Each corner of a 120 kg wheeled cabinet stands on a swivel castor, whose M10 stem passes up through a floor of 2.5 mm mild steel; this part backs up the floor there, between its underside and the castor's 40 mm seat. From the stem's axis, the lip of the cabinet's end panel ends 22 mm away toward the near end, and the floor's side bend starts 30 mm away; the other two directions are free for 80 mm. The stem is 25 mm long and must also hold the floor, a 2 mm washer and an 11.4 mm locknut. On uneven ground two castors may carry everything, 590 N each, and the wheel trails the stem by 30 mm in any direction; 1,200 parts are needed a year.

The trailing wheel twists the stem with 590 N × 30 mm = 17.7 N·m. Across a 60 mm width less the 11 mm hole, the floor alone has a modulus of 49 × 2.5² / 6 = 51 mm³ and would see 347 MPa, so it would yield.

A 4 mm plate of S355 has 49 × 4² / 6 = 131 mm³. It takes the full moment at 135 MPa, well under its 355 MPa yield. The stem has room for 9.1 mm, so 5.1 mm of thread is left over.

The plate is 60 x 80 mm. It reaches the side bend, 30 mm from the stem, and stops 1 mm short of the panel's lip. The hole is therefore off-centre, 21 mm from one end and 59 mm from the other, and the long end spreads the load into the floor.

It is a flat laser-cut piece with 4 mm corners, tumbled, spot welded to the floor and coated with it.

The model, in CadQuery:

```python
"""Castor pad. Doubles the base round a castor's stem; it starts behind the panel's lip."""

import cadquery as cq

PANEL_LIP = 22
CASTOR_Y = 44
CASTOR_PAD_W, CASTOR_PAD_L, CASTOR_PAD_T = 60, 80, 4
CLEAR = {3: 3.4, 4: 4.5, 5: 5.5, 6: 6.6, 8: 9, 10: 11}


def pierce(sheet, d, places):
    """Holes through sheet."""
    return sheet.faces(">Z").workplane(origin=(0, 0, 0)).pushPoints(places).hole(d)


pad = (
    cq.Workplane("XY", origin=(0, PANEL_LIP + 1 - CASTOR_Y, 0))
    .box(CASTOR_PAD_W, CASTOR_PAD_L, CASTOR_PAD_T, centered=(True, False, False))
    .edges("|Z")
    .fillet(CASTOR_PAD_T)
)
pad = pierce(pad, CLEAR[10], [(0, 0)])

result = pad
```
